Job: let air out of a boat's steering cylinder. The user pushes a clear tube over the part, slackens a nut by up to two turns, and oil and air must flow into the tube and nowhere else. Tightening the nut has to shut it again, against 50 bar in use and 75 bar at proof.

It sits in the arm of a brass fitting. From the arm's end, the mouth is 8 mm in diameter, with a 0.5 mm lead-in, down to 6.5 mm deep. A 90 degree seat then narrows to a 5 mm bore at 8 mm deep. The nut screws on the arm with a 1 mm pitch. Its lip's inner face is 3.5 mm beyond the arm's end when tight; the lip's hole is 8.5 mm and the space under it 11 mm. Only the nut turns; the part is free to move out with it.

A 6 × 1 O-ring is available. We need 6,000 a year, for use inside the hull.

The nut does the opening, so the nipple needs no thread. It is a plain spigot turned from C360 brass bar, with a 10.5 mm flange under the nut's lip.

A 90 degree cone on its nose, cut with a finishing pass, shuts on the seat metal to metal. Behind the cone the nose is 6.5 mm in an 8 mm mouth, which leaves a ring for the oil. A 2 mm cross hole takes it from there into a 3.5 mm bore that stops short of the cone, so with the cone seated there is no way through.

The O-ring lies behind the cross hole, in a 6.4 mm groove that squeezes it by 20%. Two turns lift the nipple 2 mm, and the groove is then still in the straight part of the mouth. Oil can't reach the nut's thread.

Outside the nut an 8.3 mm collar steps down to a 6 mm stem for the tube. The stem has a shallow groove near its end.

The model, in CadQuery:

```python
"""Bleed nipple. z runs outward from the centre of the tee, the brass fitting, whose arm ends at z = 22."""

import math
import cadquery as cq

EDGE = 0.5
TEE_BORE = 5
SEAT_Y = 14
NUT_LIP = 25.5
CONE_TIP_D, CONE_D, FLANGE_D, FLANGE_Z = 4.6, 6.5, 10.5, 23  # the nut seats the cone with 6 N m
GUIDE_D, GUIDE_Z = 7.8, 17.3  # slides in the tee's mouth
COLLAR_D, COLLAR_END, TUBE_D, TUBE_END = 8.3, 33, 6, 46.5
NIPPLE_BORE, NIPPLE_GROOVE_D, NIPPLE_GROOVE_Z, GROOVE_L = 3.5, 5, 41.5, 1.5
NIPPLE_FLOOR = 16.6
CROSS_HOLE = 2
CROSS_Z = 16.1
UNION_GROOVE_D = 6.4
UNION_GROOVE_Z = 18
CONE_TIP_Z, CONE_Z = (SEAT_Y + (d - TEE_BORE) / 2 for d in (CONE_TIP_D, CONE_D))
SPIGOT_NOSE = [(CONE_TIP_D, CONE_TIP_Z), (CONE_D, CONE_Z), (CONE_D, GUIDE_Z), (GUIDE_D, GUIDE_Z), (GUIDE_D, FLANGE_Z)]
SPIGOT_COLLAR = [(FLANGE_D, FLANGE_Z), (FLANGE_D, NUT_LIP), (COLLAR_D, NUT_LIP), (COLLAR_D, COLLAR_END - EDGE), (COLLAR_D - 2 * EDGE, COLLAR_END), (TUBE_D, COLLAR_END)]
NIPPLE_END = [(TUBE_D, TUBE_END - EDGE), (TUBE_D - 2 * EDGE, TUBE_END)]


def turned(*outline):
    """A solid of revolution about z, from its (diameter, z) corners."""
    return (
        cq.Workplane("XZ")
        .polyline([(d / 2, z) for d, z in outline])
        .close()
        .revolve(360, (0, 0, 0), (0, 1, 0))
    )


def ring(inside, outside, z, length):
    return turned((inside, z), (outside, z), (outside, z + length), (inside, z + length))


def drilled(d, z, way):
    """The end of a hole whose full diameter stops at z, with the drill's point."""
    return [(d, z), (0, z + way * d / 2 / math.tan(math.radians(59)))]


nipple = turned((0, CONE_TIP_Z), *SPIGOT_NOSE, *SPIGOT_COLLAR, *NIPPLE_END, (NIPPLE_BORE, TUBE_END), *drilled(NIPPLE_BORE, NIPPLE_FLOOR, -1))
for d, z in ((NIPPLE_GROOVE_D, NIPPLE_GROOVE_Z), (UNION_GROOVE_D, UNION_GROOVE_Z)):
    nipple = nipple.cut(ring(d, COLLAR_D, z, GROOVE_L))

cross_hole = (
    cq.Workplane("YZ", origin=(0, 0, CROSS_Z))
    .circle(CROSS_HOLE / 2)
    .extrude(FLANGE_D / 2, both=True)
)

result = nipple.cut(cross_hole)
```
